Each end of a small aircraft silencer needs closing round its pipe. The silencer hangs in the airstream beside a survey UAV's fuselage.

With the can's end face as datum: the can is aluminium tube, 28.6 mm outside and 26.8 mm inside. An aluminium pipe of 12.7 mm outside diameter passes through the cap on the axis, at least as far as 4 mm inside the can. Can and pipe will both be welded to the cap, and the cap must hold them in line while that is done. Outside the can it may stand out by up to 15 mm.

The gas is hot and pulses at about 0.1 bar, which pushes on the cap with some 6 N. Drag and weight both matter. The same cap serves front and rear, 40 a year.

The joints decide the material: aluminium 6061-T6, to weld to can and pipe. Every surface is round, so I turn it from bar.

A spigot 26.6 mm in diameter and 4 mm long slips into the can with 0.2 mm of play and holds it true for welding. The 12.8 mm bore does the same for the pipe. Outside, the cap stands out 9 mm, with its edge rounded to 6 mm for the airstream.

Solid, it would be needlessly heavy for 6 N. A 22 mm drill goes in 6.5 mm from the spigot's side and takes out about 5 g. It leaves a 2.3 mm wall at the spigot and nearly 4 mm of bore to hold the pipe.

Dome and bore are cut on the bar, and the parting blade sinks the spigot behind them. The cap is then turned round in a jig for hollowing.

The part in CadQuery (millimetres):

```python
"""Silencer cap. A domed end with a spigot for the can; z = 0 at its shoulder."""

import math
import cadquery as cq

SILENCER_D = 28.575
CAP_LENGTH = 9
CAP_DOME = 6
CAP_SPIGOT = 4
CAP_SPIGOT_D = 26.6
CAP_BORE = 12.8
CAP_HOLLOW = (22, 6.5)  # drilled from inside: diameter, and depth to the drill's cone

rim, spigot, bore, hollow, deep = SILENCER_D / 2, CAP_SPIGOT_D / 2, CAP_BORE / 2, CAP_HOLLOW[0] / 2, CAP_HOLLOW[1] - CAP_SPIGOT
drilled = [(bore, deep + (hollow - bore) / math.tan(math.radians(59))), (hollow, deep), (hollow, -CAP_SPIGOT)]

result = (
    cq.Workplane("XZ")
    .moveTo(spigot, 0)
    .lineTo(rim, 0)
    .lineTo(rim, CAP_LENGTH - CAP_DOME)
    .tangentArcPoint((-CAP_DOME, CAP_DOME))
    .polyline([(bore, CAP_LENGTH), *drilled, (spigot, -CAP_SPIGOT)], includeCurrent=True)
    .close()
    .revolve(360, (0, 0, 0), (0, 1, 0))
)
```
